We need the landing leg of a spraying drone, four per aircraft and 1,600 a year. Measure from the aircraft's upright axis and from the ground. The leg bolts under a flat ring whose underside is 218 mm up and whose outer edge is at radius 170. Three M4 fasteners hold it: one at radius 136 on the leg's centre line, two at radius 160.9, each 6.7 mm to a side. The foot must reach radius 230 or more, so that the full aircraft does not tip. A hard landing puts 120 N upward on the foot and 60 N along the radius, inward or outward, and the leg must spring back. It stands in wet crops and fertiliser.

The worst landing bends the leg most at the ring's edge. With the foot out to radius 250, that is 120 N x 80 mm + 60 N x 218 mm = 23 N m. A flat strip 34 x 4.76 mm has a section modulus of 128 mm³, so it sees about 180 MPa. 6061-T6 yields near 276 MPa, at 35 N m.

The strip is laser-cut and bent twice at an inside radius of 12 mm. That is only 2.5 times its thickness and could crack T6, so it is bent in the soft T4 temper, then aged to T6 and anodised. The shank leans out by 5.6 degrees. The foot turns outward and gives 34 mm of flat on the ground. Three 4.5 mm holes take the fasteners, and the corners are rounded to 5 mm.

CAD program (FreeCAD, mm):

```python
"""Leg. Flat bar, bent in the T4 temper under the ring at the top and outward at the foot; aged to T6, it springs back from 35 N m."""

import FreeCAD as App
import Part
from FreeCAD import Vector
from math import atan2, cos, degrees, hypot, radians, sin, tan

CAGE_BOTTOM = 221
RING_T = 3.04
RING_Z = CAGE_BOTTOM - RING_T
M4_CLEAR = 4.5
ROOT_X = 162.5
INSERT_X = -8.2
INSERT_Y = 46
LEG_T, LEG_W, LEG_BEND, LEG_START, LEG_KNEE, LEG_ANKLE, LEG_TOE = 4.76, 34, 12, 127, 182, 203, 250
LEG_CORNER = 5
LEG_LEAN = degrees(atan2(LEG_ANKLE - LEG_KNEE, RING_Z - LEG_T))
LEG_SCREW_R = 136
INSERT_R = hypot(ROOT_X + INSERT_X, INSERT_Y)
LEG_ANGLE = 41
LEG_BOLT_R, LEG_BOLT_Y = (INSERT_R * f(radians(60 - LEG_ANGLE) - atan2(INSERT_Y, ROOT_X + INSERT_X)) for f in (cos, sin))  # one of the two outer fasteners also holds a post of the frame above the ring


def slope(angle):
    return tan(radians(angle))


def outline(points):
    """A face in the XZ plane with these corners; a third number rounds that corner."""
    corners = [Vector(p[0], 0, p[1]) for p in points]
    bends = []
    for i, p in enumerate(points):
        corner = corners[i]
        if len(p) == 3:
            r = p[2]
            back = (corners[i - 1] - corner).normalize()
            ahead = (corners[(i + 1) % len(corners)] - corner).normalize()
            half = back.getAngle(ahead) / 2
            middle = corner + (back + ahead).normalize() * (r / sin(half) - r)
            bends.append((corner + back * (r / tan(half)), middle, corner + ahead * (r / tan(half))))
        else:
            bends.append((corner,))
    edges = []
    for i, bend in enumerate(bends):
        edges.append(Part.makeLine(bends[i - 1][-1], bend[0]))
        if len(bend) == 3:
            edges.append(Part.Arc(*bend).toShape())
    return Part.Face(Part.Wire(edges))


shift = LEG_T / 2 * slope(45 - LEG_LEAN / 2)
side = outline([(LEG_START, RING_Z), (LEG_KNEE + shift, RING_Z, LEG_BEND + LEG_T), (LEG_ANKLE + shift, LEG_T, LEG_BEND), (LEG_TOE, LEG_T), (LEG_TOE, 0),
                (LEG_ANKLE - shift, 0, LEG_BEND + LEG_T), (LEG_KNEE - shift, RING_Z - LEG_T, LEG_BEND), (LEG_START, RING_Z - LEG_T)])
side.translate(Vector(0, -LEG_W / 2, 0))
part = side.extrude(Vector(0, LEG_W, 0))
upright_edges = [e for e in part.Edges
                 if abs(abs(e.CenterOfMass.y) - LEG_W / 2) < 1e-3
                 and min(abs(e.CenterOfMass.x - LEG_START), abs(e.CenterOfMass.x - LEG_TOE)) < 1e-3]
part = part.makeFillet(LEG_CORNER, upright_edges)
for x, y in ((LEG_SCREW_R, 0), (LEG_BOLT_R, -LEG_BOLT_Y), (LEG_BOLT_R, LEG_BOLT_Y)):
    part = part.cut(Part.makeCylinder(M4_CLEAR / 2, LEG_T + 2, Vector(x, y, RING_Z - LEG_T - 1)))

result = part
Part.show(result)
```
